Upper half of a folding quadcopter arm: it holds the motor and turns on the body. Datum: pivot axis, floor z = 0, x outward along the open arm.

- Pivot post: 2.8 mm across at z 9.6, 2.95 at z 17.2. Body faces: z 10.0 and 17.2, and 4.4 mm radius beside the hub. Over the hub lies a body ring of 5.05 mm radius, underside z 17.6.
- A sprung rib, tip at 3.85 mm radius, z 14.4 to 17.1, sits at -43°. It must hold the arm open and after 117° of anticlockwise fold.
- Motor: axis x 15.6, can 6 x 15 mm, front face z 22.2. The propeller's 3.1 mm foot starts at z 23.2.
- The lower half joins at z 13.6, with a 4.8 mm hole around the pivot and an outer loop to hook on: inner radius 4.25 mm from the motor axis, bar underside z 16.1. Behind the loop its wall is open down to z 11.6, 55° to each side. Its lead channel is 2.7 mm wide and 2.4 mm deep.
- Two 0.4 mm motor leads run inside.

A landing knock is 15 N up at the motor. Yearly need: 480,000.

Everything enters from below, so the arm is an ABS injection moulding open at z 13.6.

A sleeve runs the hub's full 7 mm height and turns on the post with 0.1 mm of play. Its length turns the knock's 15 x 15.6 = 234 N mm into 33 N at each end. It also fills the lower half's hole and keeps the leads off the post.

The pod is 8.1 mm across. Two inner ribs stand 5.9 mm apart, so the 6 mm can springs the pod slightly oval and is gripped. A 1 mm cap stops the can; its 3.7 mm hole leaves the propeller's foot free if the motor settles. Four windows bare the can to the air and run out through the top, which lets them mould without slides.

The beam is 4.7 mm wide and hollow, with a cross rib midway. The leads pass under that rib in the lower half's channel, and rise into the hub round the sleeve. The beam's back climbs about 1.5 mm between the pivot and the pod. Two hub grooves, 0.5 mm deep, take the sprung rib. A barb on the pod catches the loop with 0.3 mm of overlap.

CAD program (CadQuery, mm):

```python
"""Arm."""

import math
import cadquery as cq

ARM = 15.6                      # fold pivot to rotor
FOLD = 117                      # every arm folds anticlockwise, against its own side
WALL = 1
DRAFT = 1
LEAN = math.tan(math.radians(DRAFT))
BORE_LEAN = 0.01                # 0.6 degrees, on posts, bores and pods
HUB_R = 4.25
HUB_END = 1.1
HUB_EDGE = 0.5
Z_HUB_BOTTOM, Z_SPLIT, Z_HUB_TOP = 10.1, 13.6, 17.1      # arm and foot meet halfway up the hub
END_FLOAT = 0.1                 # above and below the hub
Z_CAP = Z_HUB_TOP + END_FLOAT
POST_R, Z_POST, PIVOT_PLAY = 1.4, 9.6, 0.1
SLEEVE_R = 2.35
Z_GUARD_TOP = 14.2
Z_SHROUD = Z_GUARD_TOP + 0.2
DETENT_AT, DETENT_DEPTH, RIB_FLANKS = -43, 0.4, (20, 50)
GROOVE_DEPTH, GROOVE_FLANKS = 0.5, (28, 58)     # deeper and steeper than the rib, so that a groove bears with its edge
DETENT_PRELOAD = 0.1            # at each stop a flank still bends the spring by this much, and the spring presses the arm home
BEAM_HALF, BEAM_CROWN, BEAM_BLEND = 2.35, 0.6, 3
BEAM_KNEE, BEAM_RISE = 5, 2.5   # clear of the ring, the beam's back climbs to the pod
POD_R, POD_TOP_R, Z_POD_TOP, POD_CAP = 4.05, 3.95, 23.2, 1
WINDOW_W, Z_WINDOW = 3.1, 18.7
LOOP_R = 5.2
LOOP_T = 0.95
Z_LOOP_BAR = 16.1
Z_LOOP_ROOT = 11.6
APRON = 54                      # half the arc over which the pod's wall reaches down behind the legs
BARB, BARB_ANGLE, LATCH_MARGIN = 0.3, 32, 0.1
MOTOR_R = 3
MOTOR_GRIP = 0.1
Z_MOTOR = Z_POD_TOP - POD_CAP
PROP_STEP_R = 1.55
PROP_GAP = 0.3


def turned(body, angle):
    """The body, turned about the Z axis."""
    return body.rotate((0, 0, 0), (0, 0, 1), angle)


def spun(profile, x=0):
    """A solid of revolution from (r, z) points, about an upright axis at x."""
    points = [(x + r, z) for r, z in profile]
    return cq.Workplane("XZ").polyline(points).close().revolve(360, (x, 0, 0), (x, 1, 0))


def sector(profile, start, end):
    """A part of a solid of revolution from (r, z) points, between two bearings."""
    part = cq.Workplane("XZ").polyline(profile).close().revolve(end - start, (0, 0, 0), (0, 1, 0))
    return turned(part, start)


def peg(r, z0, z1, lean=LEAN):
    """A cone of radius r at z0 that narrows toward z1."""
    return spun([(0, z0), (r, z0), (r - lean * abs(z1 - z0), z1), (0, z1)])


def block(x0, x1, y0, y1, z0, z1, draft=DRAFT):
    """A block of that plan at z0 that narrows toward z1; a negative draft widens it."""
    height = abs(z1 - z0)
    wide, narrow, flare = (z0, z1, 0) if draft >= 0 else (z1, z0, 2 * height * math.tan(math.radians(-draft)))
    part = cq.Workplane("XY").rect(abs(x1 - x0) + flare, abs(y1 - y0) + flare).extrude(height, taper=abs(draft))
    if narrow < wide:
        part = part.rotate((0, 0, 0), (1, 0, 0), 180)
    return part.translate(((x0 + x1) / 2, (y0 + y1) / 2, wide))


def detent(tip, z0, z1, flanks):
    """A V-shaped rib that points at the pivot, its tip at that radius at z0."""
    depth = DETENT_DEPTH + 0.3
    behind, ahead = (depth / math.tan(math.radians(flank)) for flank in flanks)
    outline = cq.Wire.makePolygon(
        [cq.Vector(tip, 0, z0), cq.Vector(tip + depth, -behind, z0), cq.Vector(tip + depth, ahead, z0)], close=True
    )
    rib = cq.Solid.extrudeLinear(outline, [], cq.Vector(-BORE_LEAN * (z1 - z0), 0, z1 - z0))
    return cq.Workplane(obj=rib)


def beam(z_end):
    """The beam and its blends into the pod, from the arm's split to z_end."""
    r = POD_R - 0.1
    # Centre of a blend, seen from the pod's axis, and where the blend meets the pod
    blend_y = BEAM_HALF + BEAM_BLEND
    blend_x = math.sqrt((r + BEAM_BLEND) ** 2 - blend_y ** 2)
    share = r / (r + BEAM_BLEND)
    meet_x, meet_y = ARM - share * blend_x, share * blend_y
    return (
        cq.Workplane("XY", origin=(0, 0, Z_SPLIT))
        .moveTo(0, -BEAM_HALF)
        .lineTo(ARM - blend_x, -BEAM_HALF)
        .tangentArcPoint((meet_x, -meet_y), relative=False)
        .threePointArc((ARM + r, 0), (meet_x, meet_y))
        .tangentArcPoint((ARM - blend_x, BEAM_HALF), relative=False)
        .lineTo(0, BEAM_HALF)
        .close()
        .extrude(z_end - Z_SPLIT, taper=DRAFT)
    )


def beam_back():
    """All that lies under the beam's crowned back."""
    wide = 2 * BEAM_HALF - 0.5
    drop = BEAM_CROWN * (wide / BEAM_HALF) ** 2
    sections = [
        cq.Workplane("YZ", origin=(x, 0, 0))
        .bezier(bowed([(-wide, z - drop), (0, z), (wide, z - drop)]))
        .lineTo(wide, Z_SPLIT - 1)
        .lineTo(-wide, Z_SPLIT - 1)
        .close()
        .val()
        for x, z in [(0, Z_HUB_TOP), (BEAM_KNEE, Z_HUB_TOP), (ARM, Z_HUB_TOP + BEAM_RISE)]
    ]
    return cq.Workplane(obj=cq.Solid.makeLoft(sections, True))


def channel(z_end, rise):
    """The leads' way inside the beam, from the arm's split to z_end."""
    half = BEAM_HALF - WALL
    sections = []
    for x, z in [(0, z_end), (BEAM_KNEE, z_end), (ARM, z_end + rise)]:
        narrow = half - LEAN * (z - Z_SPLIT)
        outline = cq.Wire.makePolygon(
            [cq.Vector(x, -half, Z_SPLIT), cq.Vector(x, half, Z_SPLIT), cq.Vector(x, narrow, z), cq.Vector(x, -narrow, z)],
            close=True,
        )
        top = [v for v in outline.Vertices() if v.Center().z > Z_SPLIT + 1]
        sections.append(outline.fillet2D(0.3, top))
    return cq.Workplane(obj=cq.Solid.makeLoft(sections, True))


def half_hub(z_end, edge):
    r = HUB_R - BORE_LEAN * (z_end - Z_SPLIT)
    return spun([(0, Z_SPLIT), (HUB_R, Z_SPLIT), (r, z_end - edge), (r - edge, z_end), (0, z_end)])


def sleeve():
    """It runs through the whole hub, and locates the foot."""
    top = Z_HUB_TOP - HUB_END
    return spun([(0, Z_HUB_BOTTOM), (SLEEVE_R - 0.25, Z_HUB_BOTTOM), (SLEEVE_R, Z_HUB_BOTTOM + 0.25), (SLEEVE_R + BORE_LEAN * (top - Z_HUB_BOTTOM), top), (0, top)])


def hub_bore():
    """It follows the post's draft."""
    lead_in = 0.35
    low, high = (POST_R + BORE_LEAN * (z - Z_POST) + PIVOT_PLAY / 2 for z in (Z_HUB_BOTTOM, Z_HUB_TOP - lead_in))
    return spun([(0, Z_HUB_BOTTOM), (low, Z_HUB_BOTTOM), (high, Z_HUB_TOP - lead_in), (high + lead_in, Z_HUB_TOP), (0, Z_HUB_TOP)])


def arm_room():
    """Hub, wire channel and motor seat of the arm, open to below."""
    seat, tab, hole = MOTOR_R - MOTOR_GRIP / 2, ARM / 2, PROP_STEP_R + PROP_GAP
    rib = sector([(MOTOR_R + 0.1, Z_SPLIT + 1), (seat, Z_SPLIT + 2), (seat, Z_MOTOR), (MOTOR_R + 0.1, Z_MOTOR)], -7, 7)
    room = spun([(0, Z_SPLIT), (MOTOR_R + 0.09, Z_SPLIT), (MOTOR_R + 0.01, Z_MOTOR), (hole + 0.02, Z_MOTOR), (hole, Z_POD_TOP), (0, Z_POD_TOP)], ARM)
    for bearing in (90, 270):      # across the beam only, so that the pod springs oval round the can
        room = room.cut(turned(rib, bearing).translate((ARM, 0, 0)))
    return (
        room
        .union(peg(HUB_R - WALL, Z_SPLIT, Z_HUB_TOP - HUB_END))
        .union(channel(Z_HUB_TOP - HUB_END, BEAM_RISE))
        .cut(block(tab - 0.6, tab + 0.6, -BEAM_HALF, BEAM_HALF, Z_SPLIT, Z_WINDOW, -DRAFT))     # cross rib
    )


def barb():
    """Holds the foot's loop; its underside is the lead-in."""
    tip, top = LOOP_R - LOOP_T + BARB, Z_LOOP_BAR - LATCH_MARGIN
    return sector([(POD_R - 0.5, Z_SPLIT), (POD_R - 0.1, Z_SPLIT), (tip, top - 0.3), (tip, top), (POD_R - 0.5, top)], -BARB_ANGLE / 2, BARB_ANGLE / 2)


def apron():
    """The pod's wall where it reaches down behind the loop's legs. It leads the motor in."""
    low = Z_LOOP_ROOT + 0.1
    return sector([(MOTOR_R + 0.09, Z_SPLIT), (POD_R, Z_SPLIT), (POD_R - 0.02, low + 0.2), (POD_R - 0.2, low), (MOTOR_R + 0.3, low), (MOTOR_R + 0.11, low + 0.3)], -APRON, APRON)


def flank_arc(depth, flank, bent=0):
    """The angle from a V's tip to where its flank, bent back by that much, leaves the hub."""
    return math.degrees(math.acos(((HUB_R - depth) * math.cos(math.radians(flank)) + bent) / HUB_R)) - flank


def make_arm():
    tab = ARM / 2
    # The angles by which the grooves miss the rib when the arm is at its stops
    past_open, past_folded = (flank_arc(GROOVE_DEPTH, groove) - flank_arc(DETENT_DEPTH, rib, DETENT_PRELOAD) for groove, rib in zip(GROOVE_FLANKS, RIB_FLANKS))
    window = (
        block(2, 5, -WINDOW_W / 2, WINDOW_W / 2, Z_WINDOW, Z_POD_TOP + 1, -DRAFT)
        .cut(peg(MOTOR_R - 0.02, Z_WINDOW, Z_POD_TOP + 1, 0))
    )
    back = (
        beam(Z_HUB_TOP + BEAM_RISE)
        .intersect(beam_back())
        .cut(peg(HUB_R - HUB_EDGE - 0.2, Z_SPLIT, Z_CAP, 0))
    )
    arm = (
        spun([(0, Z_SPLIT), (POD_R, Z_SPLIT), (POD_TOP_R, Z_POD_TOP), (0, Z_POD_TOP)], ARM)
        .edges(">Z").fillet(0.6)
        .union(back)
    )
    for bearing in (45, 135, 225, 315):
        arm = arm.cut(turned(window, bearing).translate((ARM, 0, 0)))
    arm = arm.union(barb().translate((ARM, 0, 0))).union(half_hub(Z_HUB_TOP, HUB_EDGE))
    # One groove for open, one for folded
    groove = detent(HUB_R - GROOVE_DEPTH, Z_SHROUD - 0.2, Z_HUB_TOP, GROOVE_FLANKS)
    for bearing in (DETENT_AT + past_open, DETENT_AT - FOLD - past_folded):
        arm = arm.cut(turned(groove, bearing))
    arm = arm.cut(arm_room()).union(apron().translate((ARM, 0, 0)))
    # The rib runs on as a tongue, which clocks the foot and keeps the leads down
    arm = arm.union(block(tab - 0.6, tab + 0.6, WALL - BEAM_HALF + 0.05, BEAM_HALF - WALL - 0.05, Z_SPLIT, Z_SPLIT - 0.9, 5))
    return arm.union(sleeve()).cut(hub_bore())


def bowed(points):
    """Control points of the parabola through three points."""
    (y0, z0), (y1, z1), (y2, z2) = points
    return [(y0, z0), (y1, 2 * z1 - (z0 + z2) / 2), (y2, z2)]


result = make_arm()
```
